A robot joint's cap needs a seal against hosing (IP66), from −5 to 55 °C, that survives being opened for service. Those are the air's temperatures; the housing under the seal may reach 80 °C.

The joint face is a barrel cut by a slanted plane. In plan, seen along the barrel, the barrel is 116 mm outside and 108 mm inside; the plane rises 15° toward x. The cap's rebate has a radius of 57.8 mm in the same view; inward from there, the cap's wall leaves a land 2.2 to 3 mm wide that presses on the seal. Four feet of the cap, 5.5 mm across, pass through the seal parallel to the barrel. In plan they stand 51 mm from the axis, at ±52° and ±130° from x, on bosses that join the wall.

When the feet touch down, the gap across the joint is 2 mm. Make the part flat, as it will lie on the slanted face. We use 3,000 a year.

The gap is fixed at 2 mm, so 3 mm closed-cell EPDM foam gives a squeeze of one third, soft enough for the cap's screws to close with ease. EPDM stands water well. The grade must be rated for a lasting 80 °C, because foam that gets too hot stays flat and no longer seals after the cap has been opened.

A round barrel cut at 15° shows an ellipse. All lengths along the slope therefore grow by 1 / cos 15° = 1.035. The outer edge is 57.6 mm across the slope and 59.6 mm along it, as half-axes; the inner edge is 53.8 and 55.7 mm. That leaves a ring 3.8 mm wide on the rim. The cap's narrower land squeezes only the outer 2.2 to 2.5 mm of it, and that is the width that seals.

At each foot the ring widens into an ear of 6.25 mm radius with a 6.2 mm hole. Its 0.35 mm of play is needed along the slope, because the foot crosses the foam at a slant of 15°. The feet's positions are stretched along the slope too. Radii of 1.5 mm where ears meet ring keep the foam from tearing there. A steel-rule die cuts the whole outline at once.

CAD program (OpenSCAD, mm):

```openscad
// Large cap gasket. Flat, as it lies on the slanted seam

$fn = 96;

SLANT = 15;
GASKET = 3;
HEAD = 5.5;  // ISO 4762

r = 58;
cap_screw_r = 51;
cap_angles = [52, -52, 130, -130];
wall = 4;

stretch = 1 / cos(SLANT);
ear_r = HEAD / 2 + 3.5;

module ellipse(r) {
    scale([stretch, 1]) circle(r, $fn = 360);
}

module at_ears() {
    for (a = cap_angles)
        translate([cap_screw_r * cos(a) * stretch, cap_screw_r * sin(a)])
            children();
}

module plan() {
    difference() {
        offset(r = -1.5) offset(delta = 1.5) {
            difference() {
                ellipse(r - 0.4);
                ellipse(r - wall - 0.2);
            }
            at_ears() circle(ear_r);
        }
        at_ears() circle(HEAD / 2 + 0.35);
    }
}

linear_extrude(GASKET) plan();
```
